The upper half of a slide-in battery pack, 8,000 a year.

Datum: pack centreline x, front face y = 0, seam z = 0; in mm.

- Case below: 98.6 x 76, wall 2. Side tongues, 1 to 2 in from the outside and 1.5 high, run from y 23 to 69.
- Bay: 99.2 wide, roof at z 13.8, top corners R8.3.
- Latch pin, 4 across, hangs to z 10.5 at x 38.2, y 57. It is sprung outward, and release moves it 3.5 toward the centre. The pack must click in by itself, with 1.5 overtravel.
- A plunger pushes forward with 11 N on the rear at x 31, z 6.
- Gauge board hangs with its top at z 5.7, fixed at x -5 and 31, y 11.7 by 2.2 mm thread-forming screws. Lamps at x -5, 0, 5, 10, 30 and a test key at x 38.5 show in front at z 6.3, through a silicone strip: its light pipes, 3.4 across, are squeezed into their holes, and its key, 6.2 across, moves freely.
- Charge socket, 9 square, 11 long, centred on the seam at x -40, behind the front wall.
- Must resist flame and drops.

The lid encloses lithium cells, so I mould it in flame-retardant PC-ABS with 2 mm walls. It stands 13.5 mm above the seam with R8 top corners, leaving 0.3 mm to the bay. A rebate 1.6 mm high inside each side wall takes the case's tongue, which locates the halves for ultrasonic welding. Flat faces weld weakly and unevenly, so the rim has a ridge to start the melt, 0.4 mm high and 0.5 mm wide at its foot. It is centred 0.5 mm in from the outside, to stand on the 0.95 mm of rim beside the rebates, and runs all round except for 8 mm at the charge socket's opening.

The latch is a track sunk 3.3 mm into the roof. A ramp pushes the pin 3 mm inward as the pack enters, a lane guides it, and a notch lets it spring out. The notch's rear wall stands 0.06 mm from the latched pin, so the pack hardly rattles. In front of the pin there is 1.9 mm, enough for the 1.5 mm overtravel. A thicker block under the track keeps a floor below it.

Two bosses with 1.8 mm pilot holes carry the gauge board. The front has five 3.2 mm lamp holes and a 6.8 mm key hole in a field 0.4 mm deep. Ribs above and behind the charge socket take the push of the plug.

CAD program (FreeCAD, mm):

```python
"""Pack lid. Here its front face is at y = -101 and its seam at z = 36.5."""

import math

import FreeCAD as App
import Part
from FreeCAD import Vector

DRAFT = 1
PACK_W = 49.3
PACK_FRONT = -101
PACK_REAR = -25
PACK_SEAM = 36.5
PACK_TOP = 50
PACK_WALL = 2
PACK_JACK_X, GAUGE_Z, GAUGE_LAMPS, GAUGE_KEY = -40, 42.8, (-5, 0, 5, 10, 30), 38.5
GAUGE_AT, GAUGE_HOLES, GAUGE_SEAT = (16, -89.3), (-21, 15), 42.2
OVERTRAVEL = 1.5
SOCKET, SOCKET_L = 9, 11  # the barrel sockets' body
BUTTON_AT = (-44, 44.5)
BUTTON_TRAVEL = 3.5
LATCH_X = 38.2
LATCH_D = 4
PILOT = 1.8
RIDGE_H, RIDGE_W, RIDGE_IN = 0.4, 0.5, 0.5  # height, width at the foot, and distance of its middle from the outside


def polygon(points):
    """A flat face with these corners."""
    return Part.Face(Part.makePolygon(points + [points[0]]))


def rect(x, y, width, length):
    """The corners of a rectangle, counterclockwise from its lowest x and y."""
    return [(x, y), (x + width, y), (x + width, y + length), (x, y + length)]


def drafted(points, z, end, draft=DRAFT):
    """A prism on a convex, counterclockwise outline at the height z that narrows towards the height end."""
    foot = [Vector(px, py, z) for px, py in points]
    inset = abs(end - z) * math.tan(math.radians(draft))
    head = []
    for i, p in enumerate(foot):
        a = (p - foot[i - 1]).normalize()
        b = (foot[(i + 1) % len(foot)] - p).normalize()
        head.append(p + (b - a) * (inset / a.cross(b).z) + Vector(0, 0, end - z))
    faces = [polygon(foot), polygon(head)]
    faces += [polygon([foot[i - 1], foot[i], head[i], head[i - 1]]) for i in range(len(foot))]
    return Part.makeSolid(Part.Shell(faces))


def pack_form(end, r, inset=0):
    """Half of the pack, from its seam to the height end."""
    top = end - inset
    narrowing = (top - PACK_SEAM) * math.tan(math.radians(DRAFT))
    w, front, rear = PACK_W - inset, PACK_FRONT + inset, PACK_REAR - inset

    # the section across the pack, with its rounded shoulders
    y = PACK_FRONT - 1
    form = polygon([
        Vector(-w, y, PACK_SEAM),
        Vector(w, y, PACK_SEAM),
        Vector(w - narrowing, y, top),
        Vector(narrowing - w, y, top),
    ]).extrude(Vector(0, PACK_REAR - PACK_FRONT + 2, 0))
    shoulders = [e for e in form.Edges if e.CenterOfMass.z > top - 0.01 and abs(e.CenterOfMass.x) > 1]
    form = form.makeFillet(r - inset, shoulders)

    # the section from front to rear
    x = -PACK_W - 1
    form = form.common(
        polygon([
            Vector(x, front, PACK_SEAM),
            Vector(x, rear, PACK_SEAM),
            Vector(x, rear - narrowing, top),
            Vector(x, front + narrowing, top),
        ]).extrude(Vector(2 * PACK_W + 2, 0, 0))
    )
    if inset:
        middle = (PACK_FRONT + PACK_REAR) / 2
        ends = [
            e for e in form.Edges
            if abs(e.CenterOfMass.y - middle) > 1 and e.CenterOfMass.z > PACK_SEAM + 0.01
        ]
        form = form.makeFillet(inset / 2, ends)
    return form


JACK_BACK = PACK_FRONT + PACK_WALL + SOCKET_L + 0.7

y, lane, r = BUTTON_AT[0], LATCH_X - BUTTON_TRAVEL, LATCH_D / 2
end = y - r - OVERTRAVEL - 0.4
posts = [(GAUGE_AT[0] + x, GAUGE_AT[1]) for x in GAUGE_HOLES]

lid = pack_form(PACK_TOP, 8).cut(pack_form(PACK_TOP, 8, PACK_WALL))

# latch track: a ramp, a lane and a notch for the pin
track = drafted(
    rect(lane - r - 2.3, end - 1.6, LATCH_X - lane + 2 * r + 4.6, PACK_REAR - 1 - (end - 1.6)),
    PACK_TOP - 1.5,
    PACK_TOP - 1.5 - 3.5,
)
lane_side = lane + r + 0.5
lean = (LATCH_X + r + 1 - lane_side) / (PACK_REAR + 1 - (y + 6))
lane_cut = drafted(
    rect(lane - r - 0.7, end, 2 * r + 1.2, PACK_REAR + 1 - end),
    PACK_TOP,
    PACK_TOP - 3.3,
)
notch_cut = drafted(
    rect(lane, end, LATCH_X + r + 0.5 - lane, y + r + 0.06 - end),
    PACK_TOP,
    PACK_TOP - 3.3,
)
# the ramp's foot lies inside the lane
ramp_cut = drafted(
    [
        (lane - r, y + 4),
        (lane_side - 2 * lean, y + 4),
        (LATCH_X + r + 1, PACK_REAR + 1),
        (lane - r, PACK_REAR + 1),
    ],
    PACK_TOP,
    PACK_TOP - 3.3,
)
lid = lid.fuse(track).cut(lane_cut.fuse(notch_cut).fuse(ramp_cut))

# ribs over and behind the charge socket
rib_top = PACK_TOP - 1.5
lid = lid.fuse(
    drafted(
        rect(PACK_JACK_X - 1.3 / 2, JACK_BACK - 6 - 12.4 / 2, 1.3, 12.4),
        rib_top,
        PACK_SEAM + SOCKET / 2 + 0.05,
        0.5,
    )
).fuse(
    drafted(
        rect(PACK_JACK_X - 7 / 2, JACK_BACK - 1.4 / 2, 7, 1.4),
        rib_top,
        PACK_SEAM + 2,
        0.5,
    )
)
lid = lid.cut(Part.makeBox(2 * PACK_W - 1.9, 47, 1.6, Vector(-(PACK_W - 1.9 / 2), -55 - 47 / 2, PACK_SEAM)))

# a ridge round the rim starts the weld; it stops on both sides of the charge socket's opening
side, near, far = PACK_W - RIDGE_IN, PACK_FRONT + RIDGE_IN, PACK_REAR - RIDGE_IN
for start, run in (
    ((-side, near), Vector(PACK_JACK_X - 4 + side, 0, 0)),
    ((PACK_JACK_X + 4, near), Vector(side - PACK_JACK_X - 4, 0, 0)),
    ((-side, far), Vector(2 * side, 0, 0)),
    ((-side, far), Vector(0, near - far, 0)),
    ((side, far), Vector(0, near - far, 0)),
):
    foot = Vector(start[0], start[1], PACK_SEAM)
    half = Vector(-run.y, run.x, 0).normalize() * (RIDGE_W / 2)
    lid = lid.fuse(polygon([foot - half, foot + half, foot - Vector(0, 0, RIDGE_H)]).extrude(run))

post_l = PACK_TOP - 1 - GAUGE_SEAT
post_end = 4.6 / 2 - post_l * math.tan(math.radians(DRAFT))
for px, py in posts:
    lid = lid.fuse(
        Part.makeCone(4.6 / 2, post_end, post_l, Vector(px, py, PACK_TOP - 1), Vector(0, 0, -1))
    ).cut(
        Part.makeCylinder(PILOT / 2, PACK_TOP - 1.5 - GAUGE_SEAT, Vector(px, py, GAUGE_SEAT))
    )

# the gauge's field
left, right = 17.5 - (56 - 10) / 2, 17.5 + (56 - 10) / 2
low, high = GAUGE_Z - 10 / 2, GAUGE_Z + 10 / 2
field = Part.Wire([
    Part.LineSegment(Vector(left, PACK_FRONT, low), Vector(right, PACK_FRONT, low)).toShape(),
    Part.Arc(
        Vector(right, PACK_FRONT, low),
        Vector(right + 10 / 2, PACK_FRONT, GAUGE_Z),
        Vector(right, PACK_FRONT, high),
    ).toShape(),
    Part.LineSegment(Vector(right, PACK_FRONT, high), Vector(left, PACK_FRONT, high)).toShape(),
    Part.Arc(
        Vector(left, PACK_FRONT, high),
        Vector(left - 10 / 2, PACK_FRONT, GAUGE_Z),
        Vector(left, PACK_FRONT, low),
    ).toShape(),
])
lid = lid.cut(Part.Face(field).extrude(Vector(0, 0.5, 0)))

holes = [(x, GAUGE_Z, 3.2) for x in GAUGE_LAMPS]
holes += [(GAUGE_KEY, GAUGE_Z, 6.8), (PACK_JACK_X, PACK_SEAM, 7.05)]
for x, z, d in holes:
    lid = lid.cut(Part.makeCylinder(d / 2, 3, Vector(x, PACK_FRONT, z), Vector(0, 1, 0)))

result = lid.removeSplitter()
Part.show(result)
```
